Gas passes two non-return valves in each pole of an SF6 breaker, one that refills the blast cylinder as the contacts close and one that keeps a fault's arc pressure off the piston, and the same moving part shall serve in both. Each seat is a flat, level disc with twelve 9 mm holes on a 59 mm circle, the smaller disc being 71.6 mm across; from its middle rises a 47 mm stem, under a 54 mm collar that begins 4 mm above the seat. To relieve the blast cylinder, the smaller disc drops 4 mm from its stem into a 72 mm bore, with the moving part on it; the stem's foot has a 1.2 mm chamfer. Gas lifts the part from below and shuts it from above, with an estimated 5 bar at a fault, over 6,000 operations in SF6 with traces of arc products; 1,800 are needed a year.

A flat ring does this job without a spring. I cut it by laser from 1 mm stainless 304, which needs no press tool, and tumble it so that no burr holds it off its seat.

The ring is 47.4 mm inside and 70.6 mm outside. The holes span 50 to 68 mm, so when centred it laps them by 1.3 mm on both sides, and it still lies within the smaller disc. Its bore runs on the stem with 0.2 mm all round. When the smaller disc drops, the ring leaves the stem, and the 72 mm bore keeps it within (72 - 70.6) / 2 = 0.7 mm of centre. The disc itself can lie (72 - 71.6) / 2 = 0.2 mm off the other way, so the ring then still laps the holes by 1.3 - 0.7 - 0.2 = 0.4 mm, and the stem's chamfer leads it back.

At 1 mm thick it has 3 mm of lift under the collar. It weighs 17 g, so 0.17 N / 763 mm² of holes = 2 mbar opens it, and its own weight closes it. Over one hole, 5 bar bends it with 1.24 x 0.5 x 4.5² / 1² = 13 MPa, which is little for this steel. The real peak pressure at a fault is still to be tested.

The part in OpenSCAD (millimetres):

```openscad
// Refill valve.

$fn = 192;

REFILL_D = 70.6;
REFILL_T = 1;
REFILL_STEM = 47;

eps = 0.01;

module ring(bore, outside, start, end) {
    translate([0, 0, start])
        difference() {
            cylinder(d = outside, h = end - start);
            translate([0, 0, -eps])
                cylinder(d = bore, h = end - start + 2 * eps);
        }
}

bore = REFILL_STEM + 0.4;
outside = REFILL_D;
length = REFILL_T;

ring(bore, outside, 0, length);
```
